Background: the electrical bay of a cutting machine is closed by two lift-off doors and a fixed corner cover. One bar along the top of the bay holds them all.

Positions run along the bar from the centre of the first upright.
- Three uprights, 40 mm square, at 0, 880 and 1,285 mm. The bar is welded to their outer faces, flush with their tops.
- Four magnet catches at 80, 230, 580 and 820 mm, on a face 40 mm outside the uprights. Each has two M4 screws 36 mm apart, 20 mm below the top, and holds with 25 N.
- The corner cover lies on top, with M5 screws at 960 and 1,220 mm, 16 mm in from the outer face.
- A mechanic may lean on it with 500 N.
- The bar may reach 40 mm past the end uprights' centres.

The catches need a face 40 mm out from the uprights, so 40 mm square tube fills the distance with no packing. It is S235, which welds to the uprights.

A 4 mm wall is chosen for the threads. It gives an M4 screw more than 5 turns and an M5 screw 5, so all ten holes are tapped in the wall. Strength is ample: 500 N midway over 880 mm gives 110 N m, and the section modulus of 5,800 mm³, with the tube's rounded corners, brings that to 19 MPa.

The bar is sawn to 1,335 mm. It runs 30 mm past the first upright's centre, and ends flush with the last upright. Eight M4 holes go in the outer face and two M5 holes in the top.

The part in OpenSCAD (millimetres):

```openscad
// Near top bar, drawn where it stands in the machine: the first upright's centre is at x = 3070,
// the uprights' outer faces are at y = -1206 with outward toward -y, and their tops are at z = 693.5.

$fn = 96;

BED_END = 3000;
SKIN = 1.5;
LEDGE_Z = 695;
FRAME_Y = 1246;
SILL = 40;
SILL_Y = FRAME_Y - SILL / 2;
BAR_TOP = LEDGE_Z - SKIN;
FRAME_END = 4375;
WALL = 4;

CORNER_SCREW_D = 5;
CORNER_SCREW_XS = [4030, 4290];
CORNER_SCREW_Y = -1230;

CATCH_XS = [3150, 3300, 3650, 3890];
CATCH_Z = BAR_TOP - SILL / 2;
CATCH_SCREW_D = 4;
CATCH_SCREW_XS = [-18, 18];
CATCH_GRIP = 4;

eps = 0.1;

module rectangle(size, r) {
    offset(r = r) offset(delta = -r) square(size, center = true);
}

// Cold-formed hollow section.
module box_tube(length, size, wall) {
    difference() {
        linear_extrude(length) rectangle(size, 1.5 * wall);
        translate([0, 0, -eps])
            linear_extrude(length + 2 * eps) rectangle(size - 2 * wall, 0.5 * wall);
    }
}

// Tapped hole through a wall of that thickness, down from the seat of the screw's head.
module tap(d, grip, through) {
    translate([0, 0, -(grip + through + 0.5)])
        cylinder(d = d, h = through + 1.5);
}

module top_bar() {
    difference() {
        translate([BED_END + 40, -SILL_Y, BAR_TOP - SILL / 2])
            rotate([90, 0, 90])
                box_tube(FRAME_END - BED_END - 40, SILL, WALL);

        for (x = CORNER_SCREW_XS)
            translate([x, CORNER_SCREW_Y, LEDGE_Z])
                tap(CORNER_SCREW_D, SKIN, WALL);

        for (x = CATCH_XS, dx = CATCH_SCREW_XS)
            translate([x + dx, -FRAME_Y - CATCH_GRIP, CATCH_Z])
                rotate([90, 0, 0])
                    tap(CATCH_SCREW_D, CATCH_GRIP, WALL);
    }
}

top_bar();
```
